- Seats a small pneumatic rotary actuator on the side of a suction box that opens film tube.
- Datum: centre of the actuator's back face, which is 44 mm wide and 80 mm high.
- The actuator is held by two screws on a diagonal, at ±12 mm across and ±28 mm in height. Left-hand and right-hand corners use opposite diagonals.
- Its M5 screws stand 7 mm out of its back.
- Suction box: welded aluminium tube with 4 mm walls. The side is 60 mm wide, of which 48 mm is flat. No hole may enter it, or suction is lost.
- Load: 2 Nm from the actuator, with quick stops. The whole box travels, so mass counts.
- 80 a year, for both hands together.

Screws cannot go into the box, so their thread has to stand on top of it. An 8 mm plate takes the 7 mm of screw, which ends 1 mm short of the box. It is aluminium 6061 like the box, so the two can be welded, and it weighs under 80 g.

The outline repeats the actuator's back, 44 x 80 mm with 3 mm corners. On the 48 mm flat that leaves 2 mm on each side for the weld to start on.

Four M5 holes are tapped, although each actuator uses two. With both diagonals present, one piece serves left and right corners and cannot be welded on the wrong way round. It is cut from sheet by laser, and only the tapping follows.

The part in FreeCAD (millimetres):

```python
"""Swing pad. It takes the actuator's screws, so that no hole breaks into the suction box.
The origin is in the middle of the plate's thickness, 4 mm behind the actuator's back face; Y is up."""

import FreeCAD as App
import Part
from FreeCAD import Vector

BOTH = (-1, 1)

SWING = (44, 38, 80)
SWING_SCREWS = [(-12, 12), (12, 68)]
SWING_PAD = 8


def plate(width, height, thick, corner):
    """A flat plate about the XY plane."""
    box = Part.makeBox(width, height, thick, Vector(-width / 2, -height / 2, -thick / 2))
    corners = [e for e in box.Edges if e.BoundBox.ZLength > thick / 2]
    return box.makeFillet(corner, corners)


def holes(diameter, places, thick):
    """Through holes along Z."""
    return [Part.makeCylinder(diameter / 2, thick + 2, Vector(x, y, -thick / 2 - 1)) for x, y in places]


width = SWING[0]
height = SWING[2]
thick = SWING_PAD
corner = 3
hole = 5
places = [(x * flip, z - SWING[2] / 2) for x, z in SWING_SCREWS for flip in BOTH]

piece = plate(width, height, thick, corner)
piece = piece.cut(holes(hole, places, thick))

result = piece
Part.show(result)
```
